Please design the insert that looks like a headlamp in each cheek of a toy drone's nose. No lamp sits behind it; it has to close the slot and catch the light.

Datum: the slot's centre on the outer skin, x along the slot towards the tail, z straight outward. The slot is 19.06 mm by 2.66 mm with round ends, and its sides run parallel to z. The wall is 1.1 mm thick, and its skin rises 13° towards +x. The other cheek is a mirror image, and one piece should serve both. Behind the wall there is 5 mm of free room. Outside, stay within 1 mm of the skin.

It carries no load beyond a fingertip. Outdoor use, dry. We need 200,000 a year.

A small bright insert that people touch suits polycarbonate, injection moulded and cemented in. The outline is 19 by 2.6 mm, which leaves 0.03 mm a side in the slot.

Both faces lean 13° to follow the skin. The front stands 0.5 mm proud, with a 0.7 mm radius round its rim. The body is 1.8 mm thick along the slot, so it reaches right through the 1.1 mm wall. The radius begins about 0.2 mm under the skin along the sides and 0.4 mm at the tail end, which leaves the cement about 0.9 mm and 0.75 mm of the wall's depth. That is enough for a fingertip: 10 N over some 35 mm² is 0.3 MPa.

The piece is symmetrical about its long axis, so the same moulding fits left and right.

A gate mark on the front or rim would show or spoil the fit. I put a 1.6 mm pip on the back, near one end, and gate there. It stands about 0.7 mm behind the lens, in free room.

The part in CadQuery (millimetres):

```python
"""Nose lens."""

import math
import cadquery as cq

PIP_D = 1.6  # the lens is gated on a pip at the back, where the stub touches nothing
SLOPE = 28
BELLY_Z = 76.5  # under the middle of the frame
NOSE_Y = -62
NOSE_HALF = 15.4
KNEE_Y = -22
HALF_WIDTH = 24.5
NOSE_HIGH_SEAM = 114
DECK_W = 31.5
NOSE_LENS, NOSE_LENS_DIP = (19, 2.6), 21
NOSE_LENS_PIP = cq.Vector(-7, 0, -3.6)


def sin(degrees):
    return math.sin(math.radians(degrees))


def cos(degrees):
    return math.cos(math.radians(degrees))


def tan(degrees):
    return math.tan(math.radians(degrees))


UP = cq.Vector(0, 0, 1)


def height(y, w):
    """z of the plane that lies w above the belly."""
    return BELLY_Z + (w - y * sin(SLOPE)) / cos(SLOPE)


NOSE_CORNER = cq.Vector(NOSE_HALF, NOSE_Y, NOSE_HIGH_SEAM)
KNEE = cq.Vector(HALF_WIDTH, KNEE_Y, height(KNEE_Y, DECK_W))

# The lens faces follow the slope of the cheek along the long axis of the lens
cheek = (KNEE - NOSE_CORNER).cross(cq.Vector(-tan(2), 0, 1))
long_axis = cq.Vector(0, cos(NOSE_LENS_DIP), -sin(NOSE_LENS_DIP))
rise = -cheek.dot(long_axis) / cheek.x

half = NOSE_LENS[0] / 2 + 1
slab = (
    cq.Workplane("XZ")
    .polyline([
        (-half, -1.3 - half * rise),
        (half, -1.3 + half * rise),
        (half, 0.5 + half * rise),
        (-half, 0.5 - half * rise),
    ])
    .close()
    .extrude(NOSE_LENS[1], both=True)
)
pip = cq.Solid.makeCone(PIP_D / 2, PIP_D / 2 + 1.5 * tan(3), 1.5, NOSE_LENS_PIP, UP)

lens = (
    cq.Workplane("XY")
    .slot2D(*NOSE_LENS)
    .extrude(4, both=True)
    .intersect(slab)
    .faces(cq.selectors.NearestToPointSelector((0, 0, 0.5)))
    .edges()
    .fillet(0.7)
    .union(cq.Workplane(obj=pip))
)

result = lens
```
